This piece joins shaft, coil and commutator in the rotor of a tiny DC motor that reaches 43,000 rpm and gives 0.54 mN m when stalled. All distances run rearward from its front face, which bears on a thrust washer. The 0.69 mm shaft passes through, with a flat 0.12 mm deep from 0 to 0.85 mm; the coil, 4.0 mm inside and 5.3 mm outside, ends at 0.8 mm and must sit square. Three copper segments, 0.1 mm thick and 110 degrees wide, form a 1.8 mm track up to 2.4 mm; their 0.3 mm tangs run out over the coil's end at 0, 120 and 240 degrees and are soldered to its taps. Two sprung brushes, which stand about 1.4 mm apart when free, are pushed over the track from the rear and run from 1.7 to 2.1 mm, and the motor's end wall stands at 2.9 mm. Yearly need: 500,000.

Shaft and segments have to be held true to each other, so the hub is moulded round them in PA6, with both standing in the mould. The nylon fills the shaft's flat, which then carries the torque.

A 3.97 mm disc enters the coil with 0.03 mm for the bond, and a 4.8 mm shoulder behind it squares the coil's end. Three notches, 1 mm wide, cut the shoulder away over the tangs, so that the taps can be soldered.

A 2.6 mm band, ending at 1.4 mm, wraps the front of the segments and holds them against the spin. Behind it the nylon between the segments is cut 0.1 mm below the track, so a brush always lies on metal. The last 0.3 mm is a cone down to 1.2 mm, which enters between the free brushes and spreads them. The hub ends at 2.7 mm, clear of the end wall.

CAD program (FreeCAD, mm):

```python
"""Commutator hub. Moulded round shaft and segments: a shoulder squares the coil, a band holds the segments, the nose spreads the brushes."""

import math

import FreeCAD as App
import Part
from FreeCAD import Vector

BODY_D, INSIDE_R = 6.0, 0.15
GLUE_GAP = 0.03
BUSH_FIT = 0.01
LEAD_IN = 0.05
PIP_ROOM = 0.5  # free height for the pip that a pin gate leaves
CAN_L = 9.3
NECK_L = 1.1
PEG_L = 0.2
MAGNET_L = 5.0
MAGNET_Z = NECK_L
BUSH_BORE = 0.7
TUBE_END_Z = MAGNET_Z + MAGNET_L
PLUG_L = 0.8
WELL_DEPTH = 0.7
SHAFT_D, SHAFT_Z = BUSH_BORE - BUSH_FIT, -1.6
SHAFT_L = CAN_L - PLUG_L + WELL_DEPTH - SHAFT_Z
SHAFT_FLAT, SHAFT_FLAT_L, SHAFT_CHAMFER = 0.12, 0.85, 0.04
WASHER_T = 0.1
END_PLAY = 0.1
COIL_BORE = 4.0
COIL_L = 6.4
COIL_Z = PEG_L + PIP_ROOM  # the coil's free end turns clear of a gate pip that stands in front of it
COIL_END_Z = COIL_Z + COIL_L
HUB_Z = TUBE_END_Z + END_PLAY + WASHER_T
HUB_T, HUB_L, HUB_BAND_D, HUB_BAND_L, HUB_NOSE = COIL_END_Z - HUB_Z, 2.7, 2.6, 0.6, 0.3
SHOULDER_D, SHOULDER_T, TAP_NOTCH_R, TAP_NOTCH_W = 4.8, 0.4, 1.5, 1.0
COMMUTATOR_D, SEGMENTS, SEGMENT_ARC, SEGMENT_T, SEGMENT_L = 1.8, 3, 110, 0.1, 1.6
TANG_W, TANG_BEND, TANG_R = 0.3, 0.1, 2.2
ORIGIN, Z_AXIS = Vector(0, 0, 0), Vector(0, 0, 1)


def rod(d, z0, z1):
    """A cylinder from z0 to z1."""
    return Part.makeCylinder(d / 2, z1 - z0, Vector(0, 0, z0))


def outward_box(length, width, height, x, y, z):
    """A box that runs out along +x from x, centred on y, and up from z."""
    return Part.makeBox(length, width, height, Vector(x, y - width / 2, z))


def rim(shape, d, z):
    """The circular edges of diameter d at height z."""
    return [e for e in shape.Edges if isinstance(e.Curve, Part.Circle)
            and abs(e.Curve.Radius - d / 2) < 1e-5 and abs(e.Curve.Center.z - z) < 1e-5]


def around(shape, z, start=0):
    """One copy per segment, raised to z and spread around the axis."""
    raised = shape.translated(Vector(0, 0, z))
    return [raised.rotated(ORIGIN, Z_AXIS, start + i * 360 / SEGMENTS) for i in range(SEGMENTS)]


def revolve_centred(face, arc):
    """Revolve a face in the XZ plane about z, centred on +x."""
    return face.rotated(ORIGIN, Z_AXIS, -arc / 2).revolve(ORIGIN, Z_AXIS, arc)


def angle_section(corner, leg_u, leg_v, thickness, radius):
    """A strip bent square in the XZ plane: its outer corner, and its legs' lengths along both axes."""
    u, v = corner
    cu, cv = u + thickness + radius, v + thickness + radius  # centre of the bend

    def bend(r):
        return Vector(cu - r * math.sqrt(0.5), 0, cv - r * math.sqrt(0.5))

    foot = [Vector(cu, 0, v), Vector(u + leg_u, 0, v),
            Vector(u + leg_u, 0, v + thickness), Vector(cu, 0, v + thickness)]
    upright = [Vector(u + thickness, 0, cv), Vector(u + thickness, 0, v + leg_v),
               Vector(u, 0, v + leg_v), Vector(u, 0, cv)]
    inside = Part.Arc(foot[-1], bend(radius), upright[0]).toShape()
    outside = Part.Arc(upright[-1], bend(radius + thickness), foot[0]).toShape()
    edges = Part.makePolygon(foot).Edges + [inside] + Part.makePolygon(upright).Edges + [outside]
    return Part.Face(Part.Wire(edges))


def band_sector(arc, inner_d, length, outer_d=BODY_D):
    """A sector of a ring, centred on +x."""
    r0, r1 = inner_d / 2, outer_d / 2
    profile = Part.makePolygon([Vector(r0, 0, 0), Vector(r1, 0, 0), Vector(r1, 0, length),
                                Vector(r0, 0, length), Vector(r0, 0, 0)])
    return revolve_centred(Part.Face(profile), arc)


def make_rotor_shaft():
    """One flat keys the pinion, the other the hub that is moulded on."""
    shaft = rod(SHAFT_D, 0, SHAFT_L)
    shaft = shaft.makeChamfer(SHAFT_CHAMFER, rim(shaft, SHAFT_D, 0) + rim(shaft, SHAFT_D, SHAFT_L))
    flats = [outward_box(SHAFT_D, SHAFT_D, SHAFT_FLAT_L, SHAFT_D / 2 - SHAFT_FLAT, 0, z)
             for z in (0, HUB_Z - SHAFT_Z)]
    return shaft.cut(flats)


def make_segment():
    """A third of the commutator, with a tang that runs out to the coil."""
    inner, heel = COMMUTATOR_D / 2 - SEGMENT_T, 2 * SEGMENT_T + TANG_BEND
    strip = angle_section((inner, 0), TANG_R - inner, SEGMENT_L, SEGMENT_T, TANG_BEND)
    segment = revolve_centred(strip, SEGMENT_ARC)
    return segment.cut([outward_box(COIL_BORE, COIL_BORE, heel, 0, side * (COIL_BORE + TANG_W) / 2, 0)
                        for side in (-1, 1)])


shaft, segment = make_rotor_shaft(), make_segment()
gap = band_sector(360 / SEGMENTS - SEGMENT_ARC, COMMUTATOR_D - 2 * SEGMENT_T, HUB_L)

hub = rod(COIL_BORE - GLUE_GAP, 0, HUB_T)
hub = hub.makeChamfer(LEAD_IN, rim(hub, COIL_BORE - GLUE_GAP, 0))
hub = hub.fuse(rod(SHOULDER_D, HUB_T, HUB_T + SHOULDER_T))
hub = hub.fuse(rod(HUB_BAND_D, HUB_T, HUB_T + HUB_BAND_L)).removeSplitter()
hub = hub.makeFillet(INSIDE_R, rim(hub, HUB_BAND_D, HUB_T + SHOULDER_T))
# Notches leave the tangs bare for the coil's taps
notch = outward_box(SHOULDER_D, TAP_NOTCH_W, SHOULDER_T, TAP_NOTCH_R, 0, 0)
hub = hub.cut(around(notch, HUB_T))
nose = rod(COMMUTATOR_D, HUB_T, HUB_L)
nose = nose.makeChamfer(HUB_NOSE, rim(nose, COMMUTATOR_D, HUB_L))
hub = hub.fuse(nose).removeSplitter()
# The gaps are undercut, so that a brush always lies on metal and the motor starts from any angle
hub = hub.cut(around(gap, HUB_T + HUB_BAND_L, 180 / SEGMENTS)).removeSplitter()
hub = hub.cut(shaft.translated(Vector(0, 0, SHAFT_Z - HUB_Z)))
hub = hub.cut(around(segment, HUB_T))

result = hub
Part.show(result)
```
